- The turning scale of a sighting compass: 360 degrees in single degrees, read through a magnifying prism that looks down on radii from 26.5 mm outward.
- It turns on a jewel bearing, and every gram adds friction.
- Datum: the axis, with the zero line outward from it.
- Bearing cap: 4 mm seat through the centre, staked over the top to 4.8 mm.
- Magnet needle: 54 mm long, up to 8 mm wide, lying against the underside along the zero line. A 1.98 mm dowel, 23.5 mm out on the zero line, joins the two.
- Brake: a curved spring, inner face 30.9 mm from the axis at its pressing points. It moves in about 0.85 mm to touch the rim lightly.
- The material must not disturb the needle.
- 300 a year.

Aluminium is light and does not disturb the needle. A 0.5 mm sheet is laser-cut, its ticks and figures are engraved, and the card is anodised. Cutting needs no die.

The radius is 30 mm, where the brake can reach the rim within its stroke. Degrees are then 0.52 mm apart. Single ticks and tens start at 27.5 mm radius and fives at 26.5, and all end at 29.6, so the prism shows every one. They are 0.15 mm wide and 0.3 mm deep.

Each ten has its figure engraved just inside it, between 26.6 and 27.4 mm radius. Without figures no bearing could be read, and as the prism sees nothing inside 26.5 mm, tens with a longer tick would look just like fives. The figures are 0.8 mm high, in lines 0.1 mm wide and deep. The widest takes 1.5 mm, where tens are 4.7 mm apart. They are mirror-written, as the prism reverses them, with their tops outward, and rise clockwise seen from above. Their digits are made of straight bars, so without the prism a 2 looks like a 5 and a 5 like a 2: the engraving is to be checked in a mirror.

Inside 22 mm radius only four 3 mm spokes and a small centre remain. The card weighs about 2 g, where a full disc would weigh about 3.7 g. One spoke lies on the zero line and runs into the ring where the 2 mm dowel hole is reamed, which keys the needle to the scale. The centre hole is 4.1 mm for the cap.

The model, in FreeCAD:

```python
"""Card. A ring on four spokes, to be light on the pivot; its zero is at +x."""

from math import sqrt
import FreeCAD as App
import Part
from FreeCAD import Vector

DIAL_R = 30
DIAL_T = 0.5
TICK_W, TICK_DEEP, TICK_END = 0.15, 0.3, 29.6
CARD_TICKS = (27.5, 26.5, 27.5)  # where the 1, 5 and 10 degree ticks begin; the tens have figures
FIGURE_R, FIGURE_W, FIGURE_STEP = (26.6, 27.4), 0.4, 0.55
FIGURE_LINE = 0.1  # as deep as it is wide
DIGITS = ("abcdef", "bc", "abdeg", "abcdg", "bcfg", "acdfg", "acdefg", "abc", "abcdefg", "abcdfg")  # the bars of 0 to 9, named as on a seven-segment display
CARD_DEGREES = range(360)
SEAT_HOLE = 4.1
CARD_OPENING, CARD_SPOKE = (6, 22), 3
DIP_R = 23.5
DIP_HOLE = 2

ORIGIN, Z = Vector(0, 0, 0), Vector(0, 0, 1)


def sector(r0, r1, spoke, corner):
    """Part of a ring in the first quadrant, half a spoke clear of both axes."""
    side = spoke / 2
    end0, end1 = sqrt(r0**2 - side**2), sqrt(r1**2 - side**2)
    mid0, mid1 = r0 / sqrt(2), r1 / sqrt(2)
    a, b = Vector(end0, side, 0), Vector(end1, side, 0)
    c, d = Vector(side, end1, 0), Vector(side, end0, 0)
    wire = Part.Wire([
        Part.LineSegment(a, b).toShape(),
        Part.Arc(b, Vector(mid1, mid1, 0), c).toShape(),
        Part.LineSegment(c, d).toShape(),
        Part.Arc(d, Vector(mid0, mid0, 0), a).toShape(),
    ])
    solid = Part.Face(wire).extrude(Vector(0, 0, DIAL_T))
    upright = [e for e in solid.Edges if e.BoundBox.ZLength > DIAL_T / 2]
    return solid.makeFillet(corner, upright)


def tick_start(degree, starts):
    return starts[(degree % 5 == 0) + (degree % 10 == 0)]


def ticks(degrees, start, starts):
    """The ticks that begin at radius start, as solids to cut."""
    corner = Vector(start, -TICK_W / 2, DIAL_T - TICK_DEEP)
    tick = Part.makeBox(TICK_END - start, TICK_W, TICK_DEEP, corner)
    return [tick.rotated(ORIGIN, Z, a) for a in degrees if tick_start(a, starts) == start]


def digit(bars):
    """A mirror-written digit: its foot at x = 0, its top toward +x, its right side toward +y."""
    top, side = FIGURE_R[1] - FIGURE_R[0] - FIGURE_LINE, (FIGURE_W - FIGURE_LINE) / 2
    middles = {
        "a": (top, 0),
        "b": (0.75 * top, side),
        "c": (0.25 * top, side),
        "d": (0, 0),
        "e": (0.25 * top, -side),
        "f": (0.75 * top, -side),
        "g": (0.5 * top, 0),
    }
    solids = []
    for bar in bars:
        x, y = middles[bar]
        length, width = (FIGURE_LINE, FIGURE_W) if bar in "adg" else (top / 2 + FIGURE_LINE, FIGURE_LINE)
        corner = Vector(FIGURE_LINE / 2 + x - length / 2, y - width / 2, DIAL_T - FIGURE_LINE)
        solids.append(Part.makeBox(length, width, FIGURE_LINE, corner))
    return solids[0].multiFuse(solids[1:]).removeSplitter()


def figures(degrees):
    """The figure of each ten, rising clockwise, as solids to cut."""
    digits = [digit(bars) for bars in DIGITS]
    solids = []
    for degree in degrees[::10]:
        number = str(degree)
        for i, n in enumerate(number):
            y = (i - (len(number) - 1) / 2) * FIGURE_STEP
            solids.append(digits[int(n)].translated(Vector(FIGURE_R[0], y, 0)).rotated(ORIGIN, Z, -degree))
    return solids


card = Part.makeCylinder(DIAL_R, DIAL_T)
card = card.cut(Part.makeCylinder(SEAT_HOLE / 2, DIAL_T))
card = card.cut(Part.makeCylinder(DIP_HOLE / 2, DIAL_T, Vector(DIP_R, 0, 0)))

opening = sector(*CARD_OPENING, CARD_SPOKE, corner=1.5)
for angle in (0, 90, 180, 270):
    card = card.cut(opening.rotated(ORIGIN, Z, angle))

for start in set(CARD_TICKS):
    card = card.cut(ticks(CARD_DEGREES, start, CARD_TICKS))
card = card.cut(figures(CARD_DEGREES))

result = card
Part.show(result)
```
